A laser scanner on a patrol robot's nose, 108 mm across, 79 deep behind its axis and 158 high, needs a guard against knocks (50 N on its top) that leaves 190° of view ahead between 88 and 135 mm above the scanner's foot and catches the rain that enters round it. From the foot's centre, the mounting plate has 4.5 mm holes at (60, ±42) and (−24, ±73); the body's bonnet is lowered over the guard, slopes down forward at 14°, has its underside 58 mm up at the axis, and has an opening from 82 behind to 68 ahead and up to 136 wide, to be sealed from below by 6 mm foam squeezed to 4. A 3 mm foam ring, stuck on the guard and tight round the scanner, closes the gap between them. Rain must leave through a hose of 8 mm bore; 60 a year.

Hoop, rain shelf and spout in one piece would need a costly mould, so at 60 a year it is sintered from PA12, filled and painted.

The cap is 133 mm across and passes the bonnet's opening with 1.5 mm to spare. Two rear posts, 13 × 9 mm, carry it and leave at least 208° open. With 50 N sideways at the cap's front they see 50 × 102/(2 × 175) = 15 MPa from the push and about 16 from the cap's twist; PA12 bears 45.

The cap stands 15.5 mm above the scanner, because it gives under 50 N down on its front edge. The posts let it tip by 50 × 93 × 96.5/(1700 × 2 × 1650) = 0.08 rad, 6.4 mm at the scanner's front. Counted as only 60 mm wide, since it hangs on two corners, the cap itself bends there by 50 × 80² × (3 × 93 − 80)/(6 × 1700 × 830) = 7.5 mm. That makes about 14 mm, and leaves 1.5. A cap close over the scanner, with 1.5 mm to spare, would land on it: on its shorter posts it would still tip by about 5 mm.

A 3 mm shelf lies parallel to the bonnet, 4 mm under it, and reaches past the opening to seat the foam. Rain runs down its slope, through a 10 × 5 mm slot in the front wall, to a spout at the lowest point. The spout is 8.2 mm outside, a tight fit in the hose, and leans forward.

Behind the posts the shelf runs back 57 mm on each side as a strip, about 22 × 3 mm. At some 0.03 MPa the foam across the back puts 14 N on the end of each strip, which would bend a bare one by 14 × 57³/(3 × 1700 × 50) = 10 mm; so the shelf would give way, and the foam there would keep under 0.5 mm of its 2 mm squeeze. A rib under the shelf, 4 mm thick and 15 deep, therefore carries the hoop's wall on round the back of the scanner. With it the strips' ends go down by 14 × 57³/(3 × 1700 × 3700) = 0.14 mm, and the middle of the back by about as much again.

Four feet, 11 mm high, take M4 inserts from below, so no screw shows.

CAD program (CadQuery, mm):

```python
"""Lidar guard."""

import math
import cadquery as cq

DECK_Z = 408
SHELL_WALL = 4
NOSE_TOP = (335, -91, 327)
HOOD_START = 15
LIDAR_X = 176
LIDAR_Z = 312
LIDAR_R = 54
LIDAR_BACK = 79
GUARD_R, GUARD_WALL, GUARD_BACK, GUARD_CAP_R, GUARD_CAP_BACK, GUARD_CAP_T, GUARD_H = 64, 4, 33, 66.5, 45, 5.5, 179   # the cap has room to tip above the lidar
GUARD_SILL, GUARD_POST, GUARD_WINDOW_R = 77, 13, 16
GUARD_FEET, GUARD_FOOT_H = [(60, 42), (-24, 73)], 11
KERB_H = 7
SHELF_T = 3
SHELF_RIB = 15                               # depth of the rib under the shelf, behind the posts
SHELF_RIM = 8
SHELF_GAP = 4
DRAIN = (10, 5)
SHELF_EDGE = [(-87, -57, 4), (-56, -70, 10), (72, -70, 70)]              # inside its gasket
SPOUT_X, SPOUT_LEAN, SPOUT_LENGTH, SPOUT_BORE = 67, 35, 26, 6            # at the shelf's lowest point
HOSE_BORE = 8

SIDES = (1, -1)
GUARD_SCREWS = [(x, s * y) for x, y in GUARD_FEET for s in SIDES]

# The shelf slopes with the bonnet; its origin is on the lidar's axis
slope = math.atan2(DECK_Z - NOSE_TOP[2], NOSE_TOP[0] - HOOD_START)
shelf_z = (
    NOSE_TOP[2] + (NOSE_TOP[0] - LIDAR_X) * math.tan(slope)
    + (KERB_H - SHELL_WALL - SHELF_GAP) / math.cos(slope)
    - LIDAR_Z
)
SHELF = cq.Plane(
    origin=(0, 0, shelf_z),
    xDir=(math.cos(slope), 0, -math.sin(slope)),
    normal=(math.sin(slope), 0, math.cos(slope)),
)
lean = math.radians(SPOUT_LEAN)
SPOUT = cq.Plane(
    origin=SHELF.toWorldCoords((SPOUT_X, 0, 0)),
    xDir=(0, 1, 0),
    normal=(math.sin(lean), 0, -math.cos(lean)),
)


def horseshoe(z, back, r, height):
    return (
        cq.Workplane("XY", origin=(0, 0, z))
        .moveTo(-back, -r)
        .lineTo(0, -r)
        .threePointArc((r, 0), (0, r))
        .lineTo(-back, r)
        .close()
        .extrude(height)
    )


def spout_rod(d, start, end):
    """A cylinder along the spout."""
    return cq.Workplane(SPOUT).workplane(offset=start).circle(d / 2).extrude(end - start)


def shelf_plate():
    """The shelf with its rim, flat, with its top at z = 0."""
    rim = SHELF_RIM + 1
    (x0, y0, r0), (x1, y1, r1), (x2, y2, r2) = SHELF_EDGE
    turn = math.atan2(y0 - y1, x1 - x0)
    back = (x0 - rim, y0 - rim * math.tan((math.pi / 2 - turn) / 2))
    side = (x1 - rim * math.tan(turn / 2), y1 - rim)
    return (
        cq.Workplane("XY")
        .moveTo(*back)
        .lineTo(*side)
        .lineTo(x2 - r2, y2 - rim)
        .threePointArc((x2 + rim, 0), (x2 - r2, rim - y2))
        .lineTo(side[0], -side[1])
        .lineTo(back[0], -back[1])
        .close()
        .extrude(-SHELF_T)
        .edges("|Z").filter(lambda e: abs(e.Center().x - side[0]) < 1).fillet(r1 + rim)
        .edges("|Z and <X").fillet(r0 + rim)
    )


under_cap, post = GUARD_H - GUARD_CAP_T, GUARD_POST - GUARD_BACK
inner = GUARD_R - GUARD_WALL

guard = horseshoe(0, GUARD_BACK, GUARD_R, under_cap)
for x, y in GUARD_SCREWS:
    guard = guard.union(
        cq.Workplane("XY")
        .center(x * 0.93 if x > 0 else x, y * 0.93)
        .slot2D(10 + 12, 12, math.degrees(math.atan2(y, max(x, 0))))
        .extrude(GUARD_FOOT_H)
    )
guard = guard.cut(
    cq.Workplane("XY")
    .moveTo(-GUARD_BACK, -LIDAR_R - 1)
    .lineTo(post, -LIDAR_R - 1)
    .lineTo(post, -inner)
    .lineTo(0, -inner)
    .threePointArc((inner, 0), (0, inner))
    .lineTo(post, inner)
    .lineTo(post, LIDAR_R + 1)
    .lineTo(-GUARD_BACK, LIDAR_R + 1)
    .close()
    .extrude(under_cap)
)
guard = guard.cut(horseshoe(0, GUARD_BACK, inner, GUARD_SILL - 15 + KERB_H))
guard = guard.union(spout_rod(HOSE_BORE + 0.2, -2, SPOUT_LENGTH))

# rain runs down the shelf and through this slot to the spout and its hose
guard = guard.cut(
    cq.Workplane(SHELF).moveTo(1.5 * LIDAR_R, 0).rect(LIDAR_R, DRAIN[0]).extrude(DRAIN[1])
)
guard = guard.union(cq.Workplane(obj=shelf_plate().val().moved(cq.Location(SHELF))))

# carries the hoop's wall on round the back of the lidar
rib_back, rib_r = SHELF_EDGE[0][0], 10
rib_in = rib_r - GUARD_WALL
rib = (
    cq.Workplane(SHELF)
    .moveTo(post, GUARD_R)
    .lineTo(rib_back + rib_r, GUARD_R)
    .tangentArcPoint((-rib_r, -rib_r))
    .lineTo(rib_back, rib_r - GUARD_R)
    .tangentArcPoint((rib_r, -rib_r))
    .lineTo(post, -GUARD_R)
    .lineTo(post, -inner)
    .lineTo(rib_back + rib_r, -inner)
    .tangentArcPoint((-rib_in, rib_in))
    .lineTo(rib_back + GUARD_WALL, inner - rib_in)
    .tangentArcPoint((rib_in, rib_in))
    .lineTo(post, inner)
    .close()
    .extrude(-SHELF_T - SHELF_RIB)
)
guard = guard.union(rib)
guard = guard.cut(spout_rod(SPOUT_BORE, -4, SPOUT_LENGTH))

# Round the lidar's foot
r = LIDAR_R + 1
lidar_room = (
    cq.Workplane("XY")
    .box(LIDAR_BACK + 1, 2 * (r - 2), GUARD_SILL, centered=(False, True, False))
    .translate((-LIDAR_BACK - 1, 0, 0))
    .edges("|Z and <X").fillet(5 + 1)
    .union(cq.Workplane("XY").circle(r).extrude(GUARD_SILL))
)
guard = guard.cut(lidar_room)

window = (
    cq.Workplane("XY")
    .box(2 * GUARD_R - post, 2 * GUARD_CAP_R, under_cap - GUARD_SILL, centered=(False, True, False))
    .translate((post, 0, GUARD_SILL))
    .edges("|Y and <X and <Z").fillet(GUARD_WINDOW_R + 8)
    .edges("|Y and <X and >Z").fillet(GUARD_WINDOW_R)
)
guard = guard.cut(window)

guard = guard.union(horseshoe(under_cap, GUARD_CAP_BACK, GUARD_CAP_R, GUARD_CAP_T))
guard = guard.faces(">Z").edges().fillet(2)

# for M4 inserts
guard = guard.cut(
    cq.Workplane("XY").pushPoints(GUARD_SCREWS).circle(5 / 2).extrude(GUARD_FOOT_H - 2)
)

result = guard
```
